A desktop engine's crankshaft turns in two ball bearings of 4 mm bore, each 3 mm wide, whose outer faces lie 14.6 mm either side of the datum. In front, after a 0.5 mm shim against the bearing, a crank 4.76 mm thick starts 15.1 mm from the datum, and its set screw bears at mid-thickness. Behind, the flywheel's hub fills 14.7 to 27.1 mm and its set screw, which leans back 25°, bites at 24.3 mm, on the side opposite the crank's. The rear is open to 50 mm from the datum. Someone may push the wheel's rim sideways with 50 N at a radius of 33 mm, and the shaft must stay straight. The bearings must slide on by hand. We build 1,000 engines a year for dry rooms.

The sideways push sets the material: 50 × 33 = 1,650 N mm. The moment is greatest at the rear bearing, where the shaft has no flat (section modulus 6.2 mm³), and gives about 265 MPa there. Soft 303 stainless yields near 240 MPa and would bend, so the shaft is 420 stainless, turned, hardened and ground.

It is ground to 3.99 mm along its whole length. Bearings, crank and wheel all slide on, and no shoulder has to be turned, because the crank and hub locate the shaft against the bearings.

Each set screw gets a flat 0.5 mm deep and 3.2 mm long. The flats lie on opposite sides, centred 17.5 mm in front of the datum and 23.6 mm behind it. The rear one runs to 25.2 mm, so the leaning screw's bite at 24.3 mm falls on it. They stop the parts from slipping and keep burrs off the running diameter.

The front end finishes flush with the crank and has a 0.3 mm chamfer. The rear end stands 8.9 mm beyond the hub and is rounded to 1.3 mm.

CAD program (FreeCAD, mm):

```python
"""Crankshaft. z = 0 is its rear end, 36 mm behind the datum, and +z points to the front.

The y values below are places from the datum, positive to the rear.
"""

import FreeCAD as App
import Part
from FreeCAD import Vector

PLATE = 4.76
BLOCK_W = 28
BEARING_FLANGE_W = 0.6
SHAFT_D, SHAFT_REAR, SHAFT_END_R, FLAT_DEPTH, FLAT_L = 4, 36, 1.3, 0.5, 3.2
WHEEL_W = 8.5
WHEEL_Y = 16.8
HUB_FLAT_AT = 1.7
WASHER, EDGE = 0.5, 0.3
JOURNAL_SLIP = 0.01  # ground shafts in the bearings' inner rings
SIDE = BLOCK_W / 2
BEARING_Y = SIDE + BEARING_FLANGE_W
INNER_Y = -BEARING_Y - WASHER  # back of the crank
SHAFT_L = SHAFT_REAR - INNER_Y + PLATE
JOURNAL_D = SHAFT_D - JOURNAL_SLIP
SHAFT_FLATS = (INNER_Y - PLATE / 2, WHEEL_Y + WHEEL_W - HUB_FLAT_AT)


def flat(d, depth, z, side=1):
    """A set screw's flat on the +x or -x side of a shaft."""
    corner = Vector(side * (d - depth) - d / 2, -d / 2, z - FLAT_L / 2)
    return Part.makeBox(d, d, FLAT_L, corner)


shaft = Part.makeCylinder(JOURNAL_D / 2, SHAFT_L)
front = [e for e in shaft.Edges if e.CenterOfMass.z > SHAFT_L - 1e-4]
shaft = shaft.makeChamfer(EDGE, front)
rear = [e for e in shaft.Edges if e.CenterOfMass.z < 1e-4]
shaft = shaft.makeFillet(SHAFT_END_R, rear)
for y, side in zip(SHAFT_FLATS, (1, -1)):
    shaft = shaft.cut(flat(SHAFT_D, FLAT_DEPTH, SHAFT_REAR - y, side))

result = shaft
Part.show(result)
```
